- Closes a small water tank in a toy for good, and seats the piezo mesh disc that turns its water into mist.
- Datum: disc axis; x sideways, z up, s forward, in mm, with the tank's open rim at s 0.
- Tank: ABS, 1.4 wall. Half outline x/z: 0/−12.7, 17/−12.7, 21/−7, 21/3.5, 8/10.1, 0/10.1; corners of radius 2.8.
- Disc: 16 diameter, 0.6 thick, its middle at s 3.6.
- An O-ring, 13 x 1.5, on each face of the disc, squeezed to 1.2.
- A clamp closes the front at s 5.1, with 2.3 tapping screws at x ±11.3, reaching 5.6 deep.
- A sprung felt wick, 5 x 5, passes through to the disc.
- Tap water inside; must not leak in any position.
- 100,000 a year.

The tank is never opened again, so lid and disc seat become one ABS moulding that is welded to the ABS tank. That saves a seal and its screws.

A 0.3 mm ridge runs round the lid's edge and melts into the tank's rim. Inside it, a tongue 1.4 mm deep centres the lid before welding.

The seat is a 16.4 mm bore, 3.0 mm deep. That is the 0.6 mm disc plus two rings at 1.2 mm, so when the clamp meets the rim the squeeze is 20% without any adjustment.

The wick passes through a 5.4 mm square window, which gives it 0.2 mm a side to slide under its spring. The window flares toward the tank, where the felt enters.

The screws bite deeper than the seat is tall. Two bosses therefore stand 4 mm into the tank behind them, and the 7 mm pilot holes end blind, so no water finds the threads.

The model, in FreeCAD:

```python
"""Atomiser cup. The disc's seat, and the tank's lid.

The disc's axis lies at x 0, z 28.5. Forward is -y, and the tank's open rim (s 0) is at y -90.6; heights count forward from y 0.
"""

import math
import FreeCAD as App
import Part
from FreeCAD import Vector

WALL = 1.8
THIN = 1.5
DRAFT = 1.0
PILOT_D = 1.84
BOSS_D = 4.8
NOZZLE_Z = 28.5
DISC_T = 0.6
DISC_AT = 94.2
RING_SQUEEZED = 1.2
CUP_BORE = 16.4
CLAMP_SCREW_X = 11.3
CUP_FLOOR, CUP_RIM = (DISC_AT + s * (DISC_T / 2 + RING_SQUEEZED) for s in (-1, 1))
CUP_BACK = CUP_FLOOR - WALL
TANK = [(0, 15.8), (17, 15.8), (21, 21.5), (21, 32), (8, 38.6), (0, 38.6)]
TANK_CORNER = 2.8
TANK_WALL = 1.4
DIRECTOR_H = 0.3  # the tank is drawn standing on the energy director that its weld melts down
TANK_RIM = CUP_BACK - DIRECTOR_H
WICK_T = 5.0
FRONT = App.Placement(Vector(0, 0, 0), App.Rotation(Vector(1, 0, 0), 90))  # turns +z forward, to -y


def tan(angle):
    return math.tan(math.radians(angle))


def polar(r, angle, centre=(0, 0)):
    return centre[0] + r * math.cos(math.radians(angle)), centre[1] + r * math.sin(math.radians(angle))


def flip(outline):
    """The mirror image of an outline about x = 0."""
    return [flip(p) if isinstance(p, list) else (-p[0], p[1]) for p in reversed(outline)]


def rounded(corners, r):
    """An outline of straight sides with its corners rounded."""
    points, outline = [Vector(*p) for p in corners], []
    for k, p in enumerate(points):
        a, b = ((q - p).normalize() for q in (points[k - 1], points[(k + 1) % len(points)]))
        half = a.getAngle(b) / 2
        start = p + a * (r / math.tan(half))
        middle = p + (a + b).normalize() * (r / math.sin(half) - r)
        end = p + b * (r / math.tan(half))
        outline += [(start.x, start.y), [(middle.x, middle.y)], (end.x, end.y)]
    return outline


def contour(outline, z=0.0, inset=0.0):
    """The closed wire of an outline at height z, moved inward by inset.

    A point in a list of its own is the middle of an arc.
    """
    points = [Vector(*(p[0] if isinstance(p, list) else p)) for p in outline]
    curved = [isinstance(p, list) for p in outline]
    count = len(points)
    chords = [points[(k + 1) % count] - p for k, p in enumerate(points)]
    hand = math.copysign(1, sum(p.cross(chord).z for p, chord in zip(points, chords)))

    def tangent(k):
        a, b = chords[k - 1], chords[k]
        return (a * (1 / a.Length ** 2) + b * (1 / b.Length ** 2)).normalize()

    moved = []
    for k, p in enumerate(points):
        sides = []
        for chord, j in ((chords[k - 1], k - 1), (chords[k], (k + 1) % count)):
            heading = Vector(chord).normalize()
            if curved[k]:
                heading = tangent(k)
            elif curved[j]:
                t = tangent(j)
                heading = heading * (2 * t.dot(heading)) - t
            sides.append(Vector(0, 0, hand).cross(heading))
        m, n = sides
        moved.append(p + (m + n) * (inset / (1 + m.dot(n))) + Vector(0, 0, z))

    edges, run = [], [moved[0]]
    for p, on_arc in zip(moved[1:] + moved[:1], curved[1:] + curved[:1]):
        run.append(p)
        if not on_arc:
            curve = Part.LineSegment(*run) if len(run) == 2 else Part.Arc(*run)
            edges.append(curve.toShape())
            run = [p]
    return Part.Wire(edges)


def pad(outline, levels):
    """An outline lofted through levels (height, inset): draft, chamfers and steps."""
    return Part.makeLoft([contour(outline, z, inset) for z, inset in levels], True, True)


def prism(outline, z0, z1, draft=DRAFT, inset=0.0):
    """An outline drawn from z0 to z1, narrowing on its way by the draft."""
    return pad(outline, [(z0, inset), (z1, inset + abs(z1 - z0) * tan(draft))])


def oblong(x0, x1, y0, y1):
    return [(x0, y0), (x1, y0), (x1, y1), (x0, y1)]


def post(centre, d, z0, z1, draft=0.7):
    """A round boss or core pin, d across at z0."""
    h = abs(z1 - z0)
    return Part.makeCone(d / 2, d / 2 - h * tan(draft), h, Vector(centre[0], centre[1], z0), Vector(0, 0, z1 - z0))


def pilot(centre, z, depth):
    """The core hole of a tapping screw, from z down."""
    return post(centre, PILOT_D, z, z - depth, 0.55)


def bore(centre, d, z0, z1, lead=0.3):
    """A parallel seat from z0 down to z1, with a lead-in at z0."""
    x, y = centre
    seat = Part.makeCylinder(d / 2, z0 - lead - z1, Vector(x, y, z1))
    return seat.fuse(Part.makeCone(d / 2, d / 2 + lead, lead, Vector(x, y, z0 - lead)))


def tank_outline():
    half = TANK[1:-1]
    return rounded(half + flip(half), TANK_CORNER)


def clamp_outline():
    r, (x, y) = CUP_BORE / 2 + THIN, (CLAMP_SCREW_X, NOZZLE_Z)
    side = [polar(r, -40, (0, y)), polar(2.6, -55, (x, y)), [(x + 2.6, y)], polar(2.6, 55, (x, y)), polar(r, 40, (0, y))]
    return [*side, [(0, y + r)], *flip(side), [(0, y - r)]]


def wick_way():
    w = WICK_T / 2 + 0.2
    return pad(oblong(-w, w, NOZZLE_Z - w, NOZZLE_Z + w), [(CUP_BACK, -0.4), (CUP_BACK + 0.4, 0), (CUP_FLOOR, 0)])


centre, lid = (0, NOZZLE_Z), tank_outline()
screws = [(x, NOZZLE_Z) for x in (CLAMP_SCREW_X, -CLAMP_SCREW_X)]

cup = prism(lid, CUP_BACK, CUP_BACK + TANK_WALL)
bosses = [post(screw, BOSS_D, CUP_BACK, CUP_BACK - 4) for screw in screws]
tongue = prism(lid, CUP_BACK, CUP_BACK - 1.4, 3, TANK_WALL + 0.05).cut(prism(lid, CUP_BACK - 1.4, CUP_BACK, 3, TANK_WALL + 1.1))  # tongue of the welded seam
director = pad(lid, [(CUP_BACK, 0.25), (TANK_RIM, 0.55)]).cut(pad(lid, [(CUP_BACK, 1.1), (TANK_RIM, 0.8)]))  # energy director
cup = cup.multiFuse([prism(clamp_outline(), CUP_BACK, CUP_RIM), *bosses, tongue, director]).removeSplitter()
for tool in [bore(centre, CUP_BORE, CUP_RIM, CUP_FLOOR), wick_way()]:
    cup = cup.cut(tool)
for screw in screws:
    cup = cup.cut(pilot(screw, CUP_RIM, 7))

result = cup.removeSplitter().transformed(FRONT.toMatrix())
Part.show(result)
```
